Granules go into a drone's hopper through a round filler with a hinged lid. Fertiliser cakes when damp, so the closed lid has to keep out rain and dew.

- Seat: a flat plastic ring round the filler, 114 mm inside and about 133 mm outside.
- Lid: flat over the whole of that ring, and 2 mm above it when shut.
- The lid is hinged at one side and drawn down at the other by a light wire bail of 1.6 mm, closed with one finger. It must not be forced.
- Poured granules should not catch on the seal.
- The seal stays on the filler when the lid opens, and can be renewed.
- 3,000 a year.

The light bail sets the limit here: the seal must yield easily. I choose soft closed-cell foam, 3 mm thick, which the 2 mm gap squeezes by a third. Open cells would soak up rain and pass it on to the granules.

It is also narrow. A ring 3 mm wide, 116 mm inside and 122 mm outside, has π × 119 × 3 = 1,120 mm² of face, so each 10 kPa in the foam asks for only 11 N from hinge and bail together.

The inner edge stands 1 mm back from the filler's bore, out of the way of poured granules. The outer edge stays well inside the flat seat.

A plain ring is cut from sheet on a steel-rule die. It is glued to the seat, and peels off when worn.

CAD program (CadQuery, mm):

```python
"""Lid gasket."""

import cadquery as cq

FILLER_BORE = 114
GASKET_T, GASKET_W = 3, 3  # soft foam, squeezed by a third


def ring(bore, d, z0, z1):
    return cq.Workplane("XY").workplane(offset=z0).circle(d / 2).circle(bore / 2).extrude(z1 - z0)


gasket = ring(FILLER_BORE + 2, FILLER_BORE + 2 + 2 * GASKET_W, 0, GASKET_T)

result = gasket
```
